A toothed belt, 6 mm wide with 2 mm pitch, has its two ends laid on moulded teeth and must not climb off them. Design the clamp piece that holds them there. One design serves three places in the machine, 6,000 a year.

Datum: the seat that the piece is fixed against, z = 0, midway between two fixing points 12 mm apart along x. The belt's flat back lies at y = -4 and its width runs from z 0.3 to 6.3. The belt is 1.33 mm thick over its teeth, and the toothed seat is 20 mm long. In two places the seat has M3 threads and is reached from the front. In the third it has plain holes, and screws can come only from behind the seat. The belt pulls with up to 41 N; its tooth flanks slope at 22°. Two places are dry, dusty and at room temperature. In the third the piece hangs front down, 55 mm above an open cooking plate at up to 180 °C, and meets its steam.

The teeth carry the pull; this piece only has to keep them engaged. The sloping flanks push the belt out with 41 × tan 22° = 17 N, which two M3 screws hold easily. So a small acetal moulding will do: 20 mm long like the toothed seat, 8 mm wide, so that its side lies against the belt's back, and 7.5 mm high. If it stands still over the hot plate, it takes up about 1.3 kW/m² on its front and sheds some 26 W/m²K from front and back together. So it settles roughly 1300 / 26 = 50 K above surroundings of 35 °C, at 85 °C. Acetal serves to about 100 °C, and the load is small.

A lip 1 mm thick closes the open edge of the belt. It begins at z 6.5, just clear of the belt, and reaches out 1.5 mm to cover its 1.33 mm thickness.

To serve all three places, both 3.4 mm holes go right through and widen to 4 mm for the last 4 mm at the front. There they take threaded inserts when the screws come from behind. Elsewhere the screw heads simply sit over them. A pocket between the holes leaves walls of 1.5 to 2 mm, which limits sink marks.

The model, in CadQuery:

```python
"""Belt keeper. Holds a belt's ends on their teeth. It seats on z = 0, and the belt's back lies at -y, under the lip."""

import cadquery as cq

DRAFT = 1
RIB_DRAFT = 0.6
CLEAR = {2: 2.4, 3: 3.4, 4: 4.5}  # clearance holes
INSERT_D = 4
INSERT_L = 4
KEEPER_L, KEEPER_W, KEEPER_T, KEEPER_LIP, KEEPER_PITCH = 20, 8, 7.5, 1, 12


def pad(plane, width, length, radius, height, draft=0):
    """A rectangle with round corners, extruded from a plane with draft."""
    outline = cq.Sketch().rect(width, length).vertices().fillet(radius)
    return cq.Workplane(plane).placeSketch(outline).extrude(height, taper=draft)


top_down = cq.Plane(origin=(0, 0, KEEPER_T), xDir=(1, 0, 0), normal=(0, 0, -1))

lip = cq.Workplane("XY", origin=(0, 0, KEEPER_T - KEEPER_LIP)).box(
    KEEPER_L - 2, KEEPER_W / 2 + 1.5, KEEPER_LIP, centered=(True, False, False)
).translate((0, -KEEPER_W / 2 - 1.5, 0))

keeper = (
    pad(top_down, KEEPER_L, KEEPER_W, 1, KEEPER_T, RIB_DRAFT)
    .union(lip)
    .cut(pad(top_down, 5, KEEPER_W - 3.6, 0.8, KEEPER_T - 2, DRAFT))
    .copyWorkplane(cq.Workplane("XY", origin=(0, 0, KEEPER_T)))
    .pushPoints([(-KEEPER_PITCH / 2, 0), (KEEPER_PITCH / 2, 0)])
    .cboreHole(CLEAR[3], INSERT_D, INSERT_L)  # takes an insert where the screws come from behind the seat
)

result = keeper
```
